The tip of a gas injector hangs over a glowing disc and is cooled from inside. Fresh water must reach the bottom of its hollow stem, and return in the same stem. Heights are from the underside of a thin baffle at the bottom.

- Baffle: 0.8 mm sheet with a 6 mm hole; water leaves below it
- Stem: 10 mm bore, which carries the returning water
- Closing head: a 6 mm hole on the same axis, its top face at 180 mm
- Supply line: 6.35 mm outside, welded on at least 15 mm above the head
- 3 l/min at 4 bar
- The baffle lies on six feet; only this part keeps the water from lifting it off them
- 40 a year

One straight tube carries water down and holds the baffle on its feet. It is 316L, like the parts it is welded to: 6 mm outside, 4 mm bore, 200 mm long, cut from drawn tube and faced in the lathe.

The outside fits the holes in baffle and head. The lower end is flush with the baffle's underside, so it does not narrow the gap where the water turns outward. The top stands 20 mm above the head for the supply line's weld. The line is 0.18 mm larger all round, a step that the weld can bridge.

At 3 l/min the water runs down at 4 m/s. It returns through the ring between 6 and 10 mm, which has 50 mm² against the bore's 13 mm², at 1 m/s. The 1 mm wall is ample for 4 bar, and stiff enough to hold the baffle down.

The model, in OpenSCAD:

```openscad
// Water jet.

$fn = 96;

INJECTOR_Z = 207;
TIP_FLOOR = 2;
JET_D = 6;
JET_GAP = 1.1;
JET_TOP = 410;
GAS_STUB_BORE = 4;
TIP_BAFFLE_Z = INJECTOR_Z + TIP_FLOOR + JET_GAP;

length = JET_TOP - TIP_BAFFLE_Z;
eps = 0.01;

module tube(d, bore, length) {
    difference() {
        cylinder(d = d, h = length);
        translate([0, 0, -eps])
            cylinder(d = bore, h = length + 2 * eps);
    }
}

tube(JET_D, GAS_STUB_BORE, length);
```
